- Middle section of a small sealed servo's case; it locates motor, gears and angle sensor.
- Datum: case underside, mid-plan; x toward the output.
- Seams at z 5.8 and 13.3, outline 40.8 x 20, corners R1.2. Both neighbours have seats 1.1 in from outside, 1 deep, and round each a rebate 0.6 wide, 0.4 deep, whose 0.5 rubber ring seals on this part's seam.
- Axes (x, y): output 10.9, 0; pin A 1.38, 3.2; pin B 2.53, -3.3; pin C -4.39, 0; motor -10.69, 0. Position tolerance, gauged from the deck's top face and the seats of pins A and B: 0.11 for the pin seats, 0.12 for the bearing boss and the motor's pilot hole.
- Pins 1.47 across: A and B start at z 10.9, C at 18.8. Their gears start at z 19.4, 14.8 and 22.2. The third wheel, 10.6 across, turns on pin B from z 19.6 to 21.9.
- Motor 15 x 16, front face z 18.8, pilot 5, M1.6 holes at y ±5.
- Bearing 6 x 10 x 2.5 from z 15, loaded 148 N sideways.
- Sensor below it: 8.8 square, 4.5 high, collar 4, shaft 3, screws y ±6.25.
- Four 1.8 screws pass at ±17.8, ±7.4.
- Wet outside; 20,000 a year.

Five axes must hold their pitch, so one moulding carries them all. PA6-GF30 is stiff enough, and the tool's core pins can be corrected until the seats gauge right.

A 1.2 mm deck closes the sensor bay. The motor stands in a tower above it, with 0.8 mm of wall round the pocket, and its pilot has 0.02 mm of play. Pin seats are 1.455 mm, a light push fit. The posts round them, 3.6 mm across, stop 0.1 mm under each gear, and bosses below the deck lengthen the seats of A and B. Pin C stands on the motor's face.

The bearing boss is hollow for the sensor's shaft. At its foot the load bends it by 148 x 1.25 = 185 N·mm, about 10 MPa. Two cheeks under the deck hold the sensor and take its screws. Spigots 1 mm high centre both neighbours. The motor pocket and the sensor bay open downward, so one core forms both.

CAD program (build123d, mm):

```python
"""Middle case."""

import math
from build123d import *

LENGTH, WIDTH, CORNER_R = 40.8, 20.0, 1.2
LOWER_SEAM = 5.8
UPPER_SEAM = 13.3
WALL, ROOF, DRAFT, SLIGHT_DRAFT = 1.1, 1.2, 1.0, 0.5
EDGE_R, INNER_R, SEAM_BREAK, LEAD_IN = 0.5, 0.3, 0.15, 0.3
SPIGOT, SPIGOT_PLAY = 1.0, 0.05
SCREW_X = 17.8
SCREW_Y = 7.4
SCREW_CLEAR_D = 2.0
POST_R = 1.9
MIDDLE_WALL, BAY_FROM = 2.0, -5.0
DECK_TOP = UPPER_SEAM + SPIGOT
DECK_UNDER = DECK_TOP - ROOF
MIDDLE_UNDER = LOWER_SEAM - SPIGOT
MESH_1, MESH_2 = (0.3, 9, 33, 0.45, 0.08), (0.3, 9, 35, 0.45, 0.05)
MESH_3, MESH_4 = (0.3, 10, 34, 0.4, 0.03), (0.4, 9, 36, 0.45, 0.04)
OUTPUT_X, PIN_A_Y, PIN_B_Y = 10.9, 3.2, -3.3
FIRST_WHEEL_WIDTH, SECOND_WHEEL_WIDTH, THIRD_WHEEL_WIDTH, OUTPUT_WIDTH = 1.3, 1.3, 2.3, 4.1
OUTPUT_Z, WHEEL_GAP = 15.0, 0.5
THIRD_WHEEL_Z = OUTPUT_Z + OUTPUT_WIDTH + WHEEL_GAP
SECOND_WHEEL_Z = THIRD_WHEEL_Z + THIRD_WHEEL_WIDTH + WHEEL_GAP
FIRST_WHEEL_Z = SECOND_WHEEL_Z + SECOND_WHEEL_WIDTH + WHEEL_GAP
FIRST_BORE = 2.5
SECOND_BORE = 3.0
THIRD_BORE = 3.5
PINION_OVERHANG, END_PLAY = 0.2, 0.1
PIN_BORE = 1.5
PIN_PLAY = 0.03
PIN_BOSS_D, PIN_FLOOR, PIN_GRIP = 3.6, 10.9, 0.015
PIN_D = PIN_BORE - PIN_PLAY
PIN_SEAT_D = PIN_D - PIN_GRIP
LOWER_BEARING = (6, 10, 2.5)
BEARING_RING = 0.5
BEARING_SLIP = 0.01
MOTOR_D = 15.0
MOTOR_FACE = 18.8
MOTOR_BOSS_D = 5.0
MOTOR_SCREW_Y = 5.0
MOTOR_SCREW_CLEAR_D = 1.8
TOWER_D = 16.8
TOWER_BREAK = 0.8
POCKET_PLAY = 0.1
PILOT_PLAY = 0.02
TOWER_TOP = MOTOR_FACE + ROOF
POT_SIZE = 8.8
POT_HEIGHT = 4.5
POT_COLLAR_D = 4.0
POT_COLLAR = 1.2
POT_SHAFT_D = 3.0
POT_SCREW_Y = 6.25
POT_SCREW_D = 1.7
POT_PILOT_D = 1.35
POT_LUG = 0.6
POT_Z = DECK_UNDER - END_PLAY - POT_HEIGHT
ABOVE, BELOW = (0, 0, 1), (0, 0, -1)


def centres(mesh):
    return mesh[0] * (mesh[1] + mesh[2]) / 2


def next_axis(axis, mesh, y):
    """The axis that lies one centre distance toward the motor end, at that y."""
    return (axis[0] - math.sqrt(centres(mesh) ** 2 - (y - axis[1]) ** 2), y)


OUTPUT = (OUTPUT_X, 0)
PIN_B = next_axis(OUTPUT, MESH_4, PIN_B_Y)
PIN_A = next_axis(PIN_B, MESH_3, PIN_A_Y)
PIN_C = next_axis(PIN_A, MESH_2, 0)
MOTOR = next_axis(PIN_C, MESH_1, 0)
SCREWS = [(sx * SCREW_X, sy * SCREW_Y) for sx in (-1, 1) for sy in (-1, 1)]
MOTOR_SCREWS = [(MOTOR[0], side * MOTOR_SCREW_Y) for side in (-1, 1)]
POT_SCREWS = [(OUTPUT_X, side * POT_SCREW_Y) for side in (-1, 1)]
FIRST = (MESH_1, MESH_2, FIRST_WHEEL_Z, FIRST_WHEEL_WIDTH, FIRST_BORE, SECOND_WHEEL_Z - PINION_OVERHANG)
SECOND = (MESH_2, MESH_3, SECOND_WHEEL_Z, SECOND_WHEEL_WIDTH, SECOND_BORE, THIRD_WHEEL_Z - PINION_OVERHANG)
THIRD = (MESH_3, MESH_4, THIRD_WHEEL_Z, THIRD_WHEEL_WIDTH, THIRD_BORE, OUTPUT_Z - PINION_OVERHANG)


def section(points):
    """A half section to revolve about z, from (radius, z) corners."""
    with BuildSketch(Plane.XZ, mode=Mode.PRIVATE) as half:
        Polygon(*points, align=None)
    return half.sketch


def outline(z, inset=0.0):
    """The case's plan at that height, drawn in all round."""
    with BuildSketch(Plane.XY.offset(z), mode=Mode.PRIVATE) as plan:
        RectangleRounded(LENGTH - 2 * inset, WIDTH - 2 * inset, max(CORNER_R - inset, 0.6))
    return plan.sketch


def circles(z, places, d):
    with BuildSketch(Plane.XY.offset(z), mode=Mode.PRIVATE) as rounds:
        with Locations(*places):
            Circle(d / 2)
    return rounds.sketch


def corners(z, radius):
    """The four corners round the case screws, running out past the walls."""
    with BuildSketch(Plane.XY.offset(z), mode=Mode.PRIVATE) as plan:
        with GridLocations(2 * (SCREW_X + 2), 2 * (SCREW_Y + 2), 2, 2):
            RectangleRounded(2 * radius + 4, 2 * radius + 4, radius)
    return plan.sketch


def room(z, inset, post_r):
    """The free plan inside the walls, between the screw posts."""
    with BuildSketch(Plane.XY.offset(z), mode=Mode.PRIVATE) as plan:
        Rectangle(LENGTH - 2 * inset, WIDTH - 2 * inset)
        add(corners(0, post_r), mode=Mode.SUBTRACT)
        fillet([corner for corner in plan.vertices() if max(abs(corner.X) - LENGTH / 2, abs(corner.Y) - WIDTH / 2) > -inset - 0.01], EDGE_R)
    return plan.sketch


def drafted(plan, height, angle):
    """A plan extruded up, or down if the height is negative; its sides lean in by the angle, or out if that is negative."""
    way, solids = ABOVE if height > 0 else BELOW, []
    for face in plan.faces():
        with BuildPart(mode=Mode.PRIVATE) as block:
            extrude(face, abs(height), dir=way)
            sides = [side for side in block.faces() if abs(side.normal_at().Z) < 0.5]
            draft(sides, Plane(face.center(), z_dir=way), angle)
        solids.append(block.solid())
    return solids


def lead_in(d, z, way, size=LEAD_IN):
    """The chamfer at the mouth of a bore that runs from z up (1) or down (-1)."""
    with BuildPart(mode=Mode.PRIVATE) as cone:
        revolve(section([(0, z), (d / 2 + size, z), (d / 2 - size, z + 2 * way * size), (0, z + 2 * way * size)]), Axis.Z)
    return cone.part


def top_edges(builder):
    return builder.edges().group_by(Axis.Z)[-1]


bore, bearing_top = LOWER_BEARING[0] - BEARING_SLIP, OUTPUT_Z + LOWER_BEARING[2] - END_PLAY
with BuildPart(mode=Mode.PRIVATE) as bay:  # the room for the electronics
    with BuildSketch(Plane.XY.offset(MIDDLE_UNDER), mode=Mode.PRIVATE) as plan:
        add(room(0, MIDDLE_WALL, POST_R))
        with Locations((BAY_FROM, 0)):
            Rectangle(LENGTH, WIDTH, align=(Align.MAX, Align.CENTER), mode=Mode.SUBTRACT)
        with Locations(MOTOR):
            Circle(TOWER_D / 2 + 0.1, mode=Mode.SUBTRACT)
        fillet([corner for corner in plan.vertices() if corner.X < BAY_FROM + 0.01], 0.4)
    add(drafted(plan.sketch, DECK_UNDER - MIDDLE_UNDER, SLIGHT_DRAFT))
    fillet(top_edges(bay), INNER_R)
    add(drafted(circles(PIN_FLOOR - 0.9, [PIN_A, PIN_B], PIN_BOSS_D), DECK_TOP - PIN_FLOOR, -DRAFT), mode=Mode.SUBTRACT)
    # two cheeks take the potentiometer between them, and carry its screws
    with BuildSketch(Plane.XY.offset(POT_Z + POT_LUG), mode=Mode.PRIVATE) as plan:
        with Locations(OUTPUT):
            Rectangle(2 * POT_SCREW_D + 0.6, WIDTH)
            Rectangle(POT_SIZE, POT_SIZE + 0.2, mode=Mode.SUBTRACT)
    add(drafted(plan.sketch, POT_HEIGHT, -SLIGHT_DRAFT), mode=Mode.SUBTRACT)
with BuildPart() as case:
    add(drafted(outline(UPPER_SEAM), LOWER_SEAM - UPPER_SEAM, SLIGHT_DRAFT))
    chamfer(top_edges(case) + case.edges().group_by(Axis.Z)[0], SEAM_BREAK)
    # spigots for the top case and the bottom cover
    extrude(outline(MIDDLE_UNDER, WALL + SPIGOT_PLAY), DECK_TOP - MIDDLE_UNDER)
    chamfer(top_edges(case) + case.edges().group_by(Axis.Z)[0], SEAM_BREAK)
    # motor tower, pin posts and bearing boss
    add(drafted(circles(DECK_TOP, [MOTOR], TOWER_D), TOWER_TOP - DECK_TOP, SLIGHT_DRAFT))
    chamfer(top_edges(case), TOWER_BREAK)  # clears the third wheel, and leads the top case on
    posts = ((PIN_C, MOTOR_FACE, FIRST[5] - END_PLAY), (PIN_A, DECK_TOP, SECOND[5] - END_PLAY), (PIN_B, DECK_TOP, THIRD[5] - END_PLAY))
    for place, foot, top in posts:
        add(drafted(circles(foot, [place], PIN_BOSS_D), top - foot, DRAFT))
    add(drafted(circles(DECK_TOP, [OUTPUT], LOWER_BEARING[0] + 2 * BEARING_RING + 0.1), OUTPUT_Z - DECK_TOP, 8))
    extrude(circles(OUTPUT_Z, [OUTPUT], bore), bearing_top - OUTPUT_Z)
    chamfer(case.edges().filter_by_position(Axis.Z, bearing_top - 0.01, bearing_top + 0.01).filter_by(GeomType.CIRCLE), 0.2)
    add(bay.part, mode=Mode.SUBTRACT)
    # motor pocket, pilot and screw holes
    add(drafted(circles(MOTOR_FACE, [MOTOR], MOTOR_D + POCKET_PLAY), MIDDLE_UNDER - MOTOR_FACE, -SLIGHT_DRAFT), mode=Mode.SUBTRACT)
    extrude(circles(MOTOR_FACE, [MOTOR], MOTOR_BOSS_D + PILOT_PLAY), ROOF, mode=Mode.SUBTRACT)
    extrude(circles(MOTOR_FACE, MOTOR_SCREWS, MOTOR_SCREW_CLEAR_D), ROOF, mode=Mode.SUBTRACT)
    with Locations(MOTOR):
        add(lead_in(MOTOR_BOSS_D, MOTOR_FACE, 1, 0.2), mode=Mode.SUBTRACT)
    # pin seats
    for (place, _, top), floor in zip(posts, (MOTOR_FACE, PIN_FLOOR, PIN_FLOOR)):
        extrude(circles(floor, [place], PIN_SEAT_D), top - floor, mode=Mode.SUBTRACT)
        with Locations(place):
            add(lead_in(PIN_SEAT_D, top, -1, 0.15), mode=Mode.SUBTRACT)
    # the potentiometer's shaft, collar and screws
    add(drafted(circles(bearing_top, [OUTPUT], POT_SHAFT_D + 0.2), DECK_UNDER - bearing_top, -SLIGHT_DRAFT), mode=Mode.SUBTRACT)
    extrude(circles(DECK_UNDER, [OUTPUT], POT_COLLAR_D + POCKET_PLAY), POT_COLLAR, mode=Mode.SUBTRACT)
    with Locations(OUTPUT):
        add(lead_in(POT_COLLAR_D, DECK_UNDER, 1), mode=Mode.SUBTRACT)
    add(drafted(circles(POT_Z + POT_LUG, POT_SCREWS, POT_PILOT_D), POT_HEIGHT - POT_LUG + 0.1, SLIGHT_DRAFT), mode=Mode.SUBTRACT)
    # case screw holes
    add(drafted(circles(DECK_TOP, SCREWS, SCREW_CLEAR_D - 0.1), MIDDLE_UNDER - DECK_TOP, -SLIGHT_DRAFT), mode=Mode.SUBTRACT)

result = case.part
```
